- Free end of a robot vacuum cleaner's brush roller: carries it in a plain bearing and closes the slots that hold its strips.
- All distances run outward from the core's end face.
- Core: 20 mm across; its four T-slots open at the surface.
- A 4 mm square stainless shaft passes through the core and ends at 8 mm.
- Bearing: a blind acetal block, 8.2 mm bore, open face at 3 mm, floor at 9.3 mm.
- Load: about 6 N across the axis when the brush jams; 1,100 rpm in normal work.
- No grease. Hair gathers here, so customers pull the block off to clean it.
- Make 50,000 a year.

This end only has to turn and stay in line, so it gets a round journal, 8 mm across at the flange and 7 mm long. Its draft of 0.6° takes it down to 7.85 mm at the tip. It engages the block over 6 mm, but when new it bears only near the block's mouth. Over the first 1 mm the jam load gives 6 N / (8 x 1 mm²) = 0.75 MPa, which PA6 easily stands with the brush at rest. The thick end beds in, and once about 0.06 mm has worn away, the whole 6 mm bears. Then even the jam load gives only 6 N / (8 x 6 mm²) = 0.13 MPa, and the surface speed is 0.46 m/s. PA6 on acetal runs dry at that, and a moulded journal needs no separate bush.

The tip stops 0.3 mm short of the bearing's floor, which limits the roller's play toward this end. The 22 mm flange covers the core and its slots. At 2 mm thick it leaves a 1 mm gap before the block, where hair can be seen and cut.

The shaft is pressed into a 3.92 mm square over the inner 2.8 mm. The rest of the bore widens with its draft, from 3.98 mm to 4.15 mm at the tip, and is clear of the shaft from 3.6 mm outward. The press thus reaches 0.6 mm into the bearing, but its squeeze there is under 0.02 mm, against 0.2 mm of clearance in the block, so the journal still turns freely.

The part in build123d (millimetres):

```python
"""Roller journal."""

from build123d import *

THIN = 2
DRAFT = 0.6
CORE_R = 10
SQUARE = 4


def disc(r, *spots):
    with BuildSketch() as s:
        with Locations(*(spots or [(0, 0)])):
            Circle(r)
    return s.sketch


def blend(sketch, r, *corners):
    """Rounds the corners that lie nearest to these spots."""
    face = sketch.face()
    return Sketch([face.fillet_2d(r, [face.vertices().sort_by_distance((*c, 0))[0] for c in corners])])


def poly(*points):
    """A polygon; a third number rounds that corner."""
    face = Face(Wire.make_polygon([p[:2] for p in points]))
    sketch = Sketch([face if face.normal_at().Z > 0 else Face(Wire.make_polygon([p[:2] for p in points[::-1]]))])
    for p in points:
        if len(p) > 2 and p[2]:
            sketch = blend(sketch, p[2], p[:2])
    return sketch


def rect(x0, x1, y0, y1, r=0):
    return poly((x0, y0, r), (x1, y0, r), (x1, y1, r), (x0, y1, r))


def centred(w, h, at=(0, 0), r=0):
    return rect(at[0] - w / 2, at[0] + w / 2, at[1] - h / 2, at[1] + h / 2, r)


def prism(sketch, z0, z1, draft=DRAFT):
    """The sketch extruded from z0 to z1, narrowing toward z1 by the draft."""
    solids = []
    for face in sketch.faces():
        solid = Solid.extrude(Pos(0, 0, z0) * face, (0, 0, z1 - z0))
        if draft:
            walls = [f for f in solid.faces() if abs(f.normal_at().Z) < 0.01]
            solid = solid.draft(walls, Plane((0, 0, z0), z_dir=(0, 0, z1 - z0)), draft)
        solids.append(solid)
    return solids[0] if len(solids) == 1 else Part(solids)


def pad(sketch, z0, z1, draft=DRAFT, on=Plane.XY):
    add(on * prism(sketch, z0, z1, draft))


def pocket(sketch, z0, z1, draft=DRAFT, on=Plane.XY):
    add(on * prism(sketch, z0, z1, draft), mode=Mode.SUBTRACT)


stub = disc(4)
length = 7

with BuildPart() as p:
    pad(disc(CORE_R + 1), 0, THIN, 0)
    pad(stub, THIN, THIN + length)
    pocket(centred(SQUARE + 0.15, SQUARE + 0.15), THIN + length, THIN + 0.8, 0.8)
    pocket(centred(SQUARE - 0.08, SQUARE - 0.08), 0, THIN + 0.8, 0)

result = p.part
```
